- Purpose: joins each end of a cooling tube to a screwed coupling. The tube circles a pump's boiler and carries water only after switch-off.
- Tube: stainless, 6 mm outside. It enters 5 mm from the inner end, on the axis, and is torch-brazed.
- Coupling: G1/8 male, with 7 mm of thread entering. It seals on a flat copper ring, 10 × 13.5 × 1 mm.
- Pressure: 4 bar.
- Heat: dry and hot for hours, then suddenly cold water.
- The two tube ends stand about 49 mm apart, 108 mm from the boiler's axis, and point straight away from it, 26° from each other. A 28 mm oil tube stands upright between them, its middle 120 mm from that axis. A spanner must still reach each coupling.
- 600 a year, two per pump.

Hot, dry hours followed by cold water rule out a soft seal. The coupling therefore closes on a copper ring, and the socket gives it a flat face: 16 mm across, 15 mm inside its broken edge, against a ring of 13.5 mm.

The socket is turned from stainless 304, the same metal as the tube, so both grow alike as they warm up. At each quench the thin tube cools ahead of the socket, and the braze must bear that brief shear. The socket is 17 mm long. The G1/8 thread is 9 mm deep, more than the 7 mm that enters, and its core hole goes on to 11 mm.

The last 6 mm are bored to 6.1 mm. That guides the tube over its 5 mm and leaves a thin, even gap for the braze. Outside, this end tapers from 16 to 8 mm. Each socket clears the oil tube by about 5 mm, so the spanner comes from the outer side.

A second spanner must hold the socket meanwhile, and a round socket would give it no grip. Tightening on the copper ring takes roughly 10 N·m, but the tube, with its 1 mm wall and a yield of 205 MPa, twists for good at about 4 N·m. The socket therefore has two milled flats, 14 mm across and 10.5 mm long, which run out in the taper and leave 2.1 mm of wall over the thread. It is brazed with them facing up and down, so this spanner comes from the outer side too. The last 2 mm stay round, so the ring keeps its whole face.

The part in CadQuery (millimetres):

```python
"""Quick cool socket."""

import cadquery as cq

EDGE = 0.5
SLIP = 0.1
TUBE_D = 6
BSP_D = 9.73
BSP_CORE = 8.8
BSP_DEEP = 9
SOCKET_D = 16
SOCKET_L = 17
SOCKET_TAIL = 8
SOCKET_TAPER = 6
FLATS_AF = 14
ROUND_END = 2  # keeps the sealing ring's whole face

socket = (
    cq.Workplane("XZ")
    .polyline([
        (0, 0),
        (SOCKET_TAIL / 2, 0),
        (SOCKET_D / 2, SOCKET_TAPER),
        (SOCKET_D / 2, SOCKET_L),
        (0, SOCKET_L),
    ])
    .close()
    .revolve(360, (0, 0), (0, 1))
    .faces(">Z").edges().chamfer(EDGE)
    # G1/8 female
    .faces(">Z").workplane(origin=(0, 0, SOCKET_L))
    .cboreHole(BSP_CORE, BSP_D, BSP_DEEP, SOCKET_L - SOCKET_TAPER)
    .faces("<Z").workplane(origin=(0, 0, 0))
    .hole(TUBE_D + SLIP)
)

# two flats for the spanner that holds the socket; brazed to face up and down
flats = (
    cq.Workplane("XY")
    .pushPoints([(0, -FLATS_AF), (0, FLATS_AF)])
    .rect(SOCKET_D, FLATS_AF)
    .extrude(SOCKET_L - ROUND_END)
)
socket = socket.cut(flats)

result = socket
```
